- Inner face of an incubator's outer door: warm, damp, wiped with 70 % ethanol, in full view.
- Datum: centre of the opening in the door's inner sheet, on that sheet's face.
- The opening is 540 x 716 mm. M3 threads stand on 1 mm collars at (±276, ±165), (±276, ±330) and (±110, ±364).
- A door seal's tail, 1.2 mm thick, lies on the sheet from 280 to 287 mm out at the sides and 368 to 375 mm above and below. This piece pinches it.
- A knob on the inner door reaches 7 mm past the face, 199 mm from the centreline.
- Behind: a 480 x 660 mm foil heater sticks to this piece. With its cut-out it is 9.5 mm thick, and insulation starts 25 mm behind the face.
- The heater runs on 230 V, so this piece is earthed: an M4 stud, 10 mm long with a 10 mm flange, is welded to its back, 130 mm from the centreline toward the hinges and 339 mm below the datum.
- 2,000 a year.

The knob needs a hollow more than 7 mm deep; the earth stud and insulation limit it to 14.2 mm. A tray pressed 14 mm deep puts its floor 12 mm behind the door's face: 5 mm clear of the knob, 2.5 mm left behind the cut-out and 2 mm behind the stud.

I press it from 0.8 mm stainless 304, which stands damp and ethanol and polishes to a mirror. Walls slope at 20°, with 3 mm bends and 20 mm corners, so the metal draws easily and a cloth reaches everywhere. The floor stays flat over about 520 x 695 mm, enough for the heater and, below it, the earth stud.

The rim is 572 x 748 mm and covers all but the outer 1 mm of the seal's tail. Resting on the 1 mm collars, it squeezes the 1.2 mm tail by 17 %, however hard the screws are turned. Twelve 3.4 mm holes are pierced after pressing, so they stay in place.

The part in build123d (millimetres):

```python
"""Door liner. z = 0 is the rim's visible face, 1.8 mm in front of the brief's datum; z points into the door."""

from math import radians, tan
from build123d import *

THIN = 0.8
COLLAR = {3: 1.0, 4: 1.2, 5: 1.3}  # heights of the tapped collars
DOOR_BACK = -18
GASKET_W, GASKET_H, GASKET_Z, GASKET_BAND = 614, 790, 503, 20
BELOW = (Align.CENTER, Align.CENTER, Align.MAX)
SIDES = (-1, 1)


def front(x, y, z):
    return Plane((x, y, z), (1, 0, 0), (0, -1, 0)).location


def rear(x, y, z):
    return Plane((x, y, z), (-1, 0, 0), (0, 1, 0)).location


LINER_AT = front(0, DOOR_BACK + COLLAR[3] + THIN, GASKET_Z)
LINER_SCREWS = [rear(x, DOOR_BACK, GASKET_Z + z) for s in SIDES
                for x, z in [(s * 276, k * 165) for k in (-2, -1, 1, 2)] + [(k * 110, s * 364) for k in SIDES]]


def slab(width, length, t, corner=0, at=(0, 0), spots=(), d=0):
    """A flat plate on z = 0, with holes of diameter d."""
    with BuildPart() as plate:
        with BuildSketch():
            with Locations(at):
                RectangleRounded(width, length, corner) if corner else Rectangle(width, length)
            if spots:
                with Locations(*spots):
                    Circle(d / 2, mode=Mode.SUBTRACT)
        extrude(amount=t)
    return plate.part


def holes(seat, places, d, reach=6):
    """Holes at these places of the product, in the piece that is being built and lies at seat."""
    with Locations(*[seat.inverse() * place for place in places]):
        Cylinder(d / 2, 2 * reach, mode=Mode.SUBTRACT)


def form(t, lift, bosses):
    """The solid under a pressed sheet's lower face (lift 0) or upper face (lift t).
    A boss is width, length, corner, height, slope, bend radius and places; each stands on the one before."""
    with BuildPart() as tool:
        with Locations((0, 0, lift)):
            Box(900, 900, 30, align=BELOW)
        level = lift
        for width, length, corner, height, slope, radius, places in bosses:
            grow = lift * tan(radians(45 - slope / 2))
            with BuildSketch(Plane.XY.offset(level)):
                with Locations(*places):
                    RectangleRounded(width + 2 * grow, length + 2 * grow, corner + grow)
            extrude(amount=height, taper=slope)
            fillet(tool.edges().group_by(Axis.Z)[-1], radius + lift)
            land = tool.faces().filter_by(Plane.XY).filter_by_position(Axis.Z, level - 0.01, level + 0.01)[0]
            fillet([edge for wire in land.inner_wires() for edge in wire.edges()], radius + t - lift)
            level += height
    return tool.part


def pressed(t, bosses, width, length, corner=0, tool=form):
    with BuildPart() as sheet:
        add(slab(width, length, 100, corner))
        add(tool(t, t, bosses), mode=Mode.INTERSECT)
        add(tool(t, 0, bosses), mode=Mode.SUBTRACT)
    return sheet.part


LINER_FORM = [(534, 710, 20, 14, 20, 3, [(0, 0)])]

with BuildPart() as liner:
    add(pressed(THIN, LINER_FORM, GASKET_W - 2 * GASKET_BAND - 2, GASKET_H - 2 * GASKET_BAND - 2, 4))
    holes(LINER_AT, LINER_SCREWS, 3.4)

result = liner.part
```
